Under the bow of an underwater vehicle, a cross member ties two side plates together and carries two air launchers and a block of hydrophones.

Positions from its middle:
- side plates: inner faces 228 mm apart; each has two holes for M5 screws, 11 mm fore and aft, on one level
- launchers hang below at ±62 mm, each with two M4 threads 10 mm fore and aft; firing pushes each back with 251 N
- a rubber hydrophone pad, 58 x 38 mm, hangs below the middle on two M4 screws at ±22 mm
- the hydrophones' four leads rise through the member at the corners of an 18 mm square; they share a moulded plug, 19 mm across, that can't be taken off

Pool water and air by turns. One a year.

The end screws set the thickness. An M5 thread in the edge of a 10 mm plate keeps 2.5 mm above and below it, and 12 mm of thread holds well in 6061-T6. Laser cutting gives the outline and window in one pass. The holes follow in a jig, and the bar is anodised.

It is 40 mm wide, which covers both rows of launcher screws at ±10 mm.

A 24 mm square window in the middle lets the 19 mm plug through. It leaves two strips 8 mm wide, the weakest place. With both launchers firing, the moment there is 251 N x 52 mm = 13 N m. On a section modulus of 2,090 mm³ that is 6 MPa, so the window costs nothing that matters.

Launcher screws pass down through 4.5 mm holes. The two pad holes are tapped M4, because their screws come from below.

CAD program (build123d, mm):

```python
"""Launcher bar. The origin is the middle of its underside; x runs from side plate to side plate, z up. The hydrophones' leads pass its window with their plug on."""

from build123d import *

UP = (0, 0, 1)
SIDES = (1, -1)
PITCH = {3: 0.5, 4: 0.7, 5: 0.8, 6: 1.0}
CLEAR = {3: 3.4, 4: 4.5, 5: 5.5, 6: 6.6}
BELOW = (Align.CENTER, Align.CENTER, Align.MAX)


def grid(xs, ys, zs):
    return [(x, y, z) for x in xs for y in ys for z in zs]


def both(half, middle=0):
    return middle + half, middle - half


FRAME_X = 114
BAR_T = 10
BAR_W = 40
BAR_SCREWS = 11
BAR_THREAD = 12
LAUNCHER_BAR = -215
BARREL_X = 62
BREECH_Y = -175
BARREL_SCREWS = (-30, -50)
EAR_SCREWS = 22


def at(point, way=UP, x=None):
    return Plane(origin=point, z_dir=way, x_dir=x).location


def drill(points, way, d, depth):
    """Holes into a face that looks along way."""
    with Locations(*[at(p, way) for p in points]):
        Cylinder(d / 2, depth, align=BELOW, mode=Mode.SUBTRACT)


def core_depth(m, depth):
    return round(depth + 1.5 * PITCH[m] + 0.1, 1)


def tap(points, way, m, depth):
    """Blind threads, with the tap drill running on beyond them."""
    drill(points, way, m, depth)
    drill(points, way, m - PITCH[m], core_depth(m, depth))


def lift(points, z):
    return [(p[0], p[1], z) for p in points]


def bar_ends(s, arms=(0,)):
    return grid([s * FRAME_X], [y for arm in arms for y in both(BAR_SCREWS, arm)], [BAR_T / 2])


def cross_member(plan, holes, arms=(0,)):
    """A plate between the frame's sides, tapped in its ends."""
    with BuildPart() as member:
        extrude(plan, BAR_T, dir=UP)
        for places, d in holes:
            drill(lift(places, BAR_T), UP, d, BAR_T)
        for s in SIDES:
            tap(bar_ends(s, arms), (s, 0, 0), 5, BAR_THREAD)
    return member.part


BARREL_BOLTS = [(x, BREECH_Y + y - LAUNCHER_BAR) for x in both(BARREL_X) for y in BARREL_SCREWS]
EAR_BOLTS, EAR_WINDOW = [(x, 0) for x in both(EAR_SCREWS)], (24, 24, 5)

with BuildSketch() as plan:
    Rectangle(2 * FRAME_X, BAR_W)
    RectangleRounded(*EAR_WINDOW, mode=Mode.SUBTRACT)

result = cross_member(plan.sketch, [(BARREL_BOLTS, CLEAR[4]), (EAR_BOLTS, 4)])
```
